Two electrical sockets on the side of an outdoor instrument need covers that keep out rain and hose water (IP65) and cannot be lost. Heights count from the floor of the recess in which the sockets sit. One has a nose 12 mm across and 8 mm high; the other, 17 mm further up, has a nose of 8 mm, 5.5 mm high. Each rises from a flange 1.8 mm high. A 2.8 mm hole goes through the 3 mm wall, 8 mm to one side of the line between the sockets and 10 mm above the larger one; it must stay sealed with the sockets open or shut, and 14 mm are free behind it. A gloved hand must be able to open the covers. Each instrument takes one set, 4,000 a year.

Both covers, their strap and the tether are one moulding in EPDM, which stands sun and water, so there is nothing to assemble or lose.

The caps' bores are 11.5 and 7.5 mm, half a millimetre under the noses, and they seal by stretch, with walls of about 1.4 mm below the strap. Their mouths stop 0.2 mm above the flanges, so nothing holds them off. The strap, 1.2 mm thick and 5 mm wide, runs on 3.8 mm past the larger cap as a pull tab.

The tether is 2.9 mm thick in the 2.8 mm hole and ends in a 3.8 mm barb. It slides out 11 mm: 6 mm frees the taller nose, and 5 mm is left to swing the caps aside. A plain tether would leak once it was stretched thin. Two beads of 3.5 mm therefore sit so that one fills the hole when shut and the other when pulled out, each squeezed by 20%.

A plain tip, 2 mm thick at its end, could not be fitted. It would be as thick as the hole after 0.9 mm and jam 2.1 mm short of the wall's back, where nothing can grip it, and rubber this soft buckles when it is pushed. The tip therefore runs on in a lead 2.4 mm thick and 15 mm long. This passes the hole freely until 12 mm of it stand out behind the wall, and by these the barb is pulled through from inside the open case; the lead is then cut off close behind the barb.

Shutting the caps would push the tether too, and its free 17 mm buckle at about 2 N, which cannot drive a bead back into the hole. So it is pulled in only until the barb is through, and stays there: the bead beside the barb then seals the hole with the caps open or shut, and the 11 mm of slack bow out beside the caps when they are shut.

The model, in CadQuery:

```python
"""Socket caps, as they sit when shut, but with the tether straight and its lead not yet cut off. Seen from outside, x runs to the right and y up; z = 0 lies 1 mm outside the recess's floor, so the wall runs from z = -1 to z = -4."""

import cadquery as cq

FLAT_WALL = 4
TAIL_D = 2.9
BARB_D = 3.8
TAIL_OUT = 11
TAIL_LEAD = 2.4, 15  # thickness and length of the lead that pulls the barb through its hole, and is then cut off
CAPS_TAIL = (-16, 1)
BEAD_D, BEAD_W, BEAD_IN = 3.5, 1.1, 0.75  # the tails' sealing beads, and how far from the wall's back they lie
SOCKET_U, POWER_SOCKET_V, DATA_SOCKET_V = -8, -9, 8


def tail(at, root, wall):
    """A rubber tether that slides snugly in its hole, until its barb meets the back of the wall; at each end of its way a bead seals the hole."""
    barb, (lead_d, lead) = wall - TAIL_OUT, TAIL_LEAD
    profile = (
        cq.Workplane("XZ", origin=(*at, 0))
        .moveTo(0, barb - 2.5 - lead)
        .lineTo(lead_d / 2, barb - 2.5 - lead)
        .lineTo(lead_d / 2, barb - 2.5)
        .lineTo(BARB_D / 2, barb - 0.5)
        .lineTo(BARB_D / 2, barb)
        .lineTo(TAIL_D / 2, barb)
    )
    for z in (barb + BEAD_IN, wall + BEAD_IN):
        profile = profile.lineTo(TAIL_D / 2, z - BEAD_W / 2).threePointArc((BEAD_D / 2, z), (TAIL_D / 2, z + BEAD_W / 2))
    return profile.lineTo(TAIL_D / 2, root).lineTo(0, root).close().revolve(360, (0, 0), (0, 1))


STRAP_W = (4.8, 6)
CAP_MOUTH = 1
SOCKET_CAPS = [(POWER_SOCKET_V, 12, 17.5, 10), (DATA_SOCKET_V, 8, 13.5, 7)]  # place along y, nose, head, top


def make_socket_caps():
    strap = cq.Workplane("XY", origin=(0, 0, STRAP_W[0]))
    caps = (
        strap.center(SOCKET_U, (POWER_SOCKET_V - 12.5 + DATA_SOCKET_V) / 2)
        .slot2D(DATA_SOCKET_V - POWER_SOCKET_V + 12.5, 5, 90)  # strap and pull tab
        .extrude(STRAP_W[1] - STRAP_W[0])
    )
    caps = caps.union(
        strap.center((SOCKET_U + CAPS_TAIL[0]) / 2, CAPS_TAIL[1])
        .slot2D(SOCKET_U - CAPS_TAIL[0] + 5, 5)
        .extrude(STRAP_W[1] - STRAP_W[0])
    )
    for v, nose, head, top in SOCKET_CAPS:
        cap = (
            cq.Workplane("XZ", origin=(SOCKET_U, v, 0))
            .polyline([
                (0, CAP_MOUTH),
                (nose / 2 + 1.1, CAP_MOUTH),
                (nose / 2 + 1.2, STRAP_W[0]),
                (head / 2, STRAP_W[0]),
                (head / 2 - 0.1, top),
                (0, top),
            ])
            .close()
            .revolve(360, (0, 0), (0, 1))
            .faces(">Z")
            .edges("%CIRCLE")
            .fillet(0.8)
        )
        hollow = (
            cq.Workplane("XY", origin=(SOCKET_U, v, CAP_MOUTH))
            .circle((nose - 0.5) / 2)
            .extrude(top - 1.8 - CAP_MOUTH)
        )
        caps = caps.union(cap).cut(hollow)
    return caps.union(tail(CAPS_TAIL, STRAP_W[0], -FLAT_WALL))


result = make_socket_caps()
```
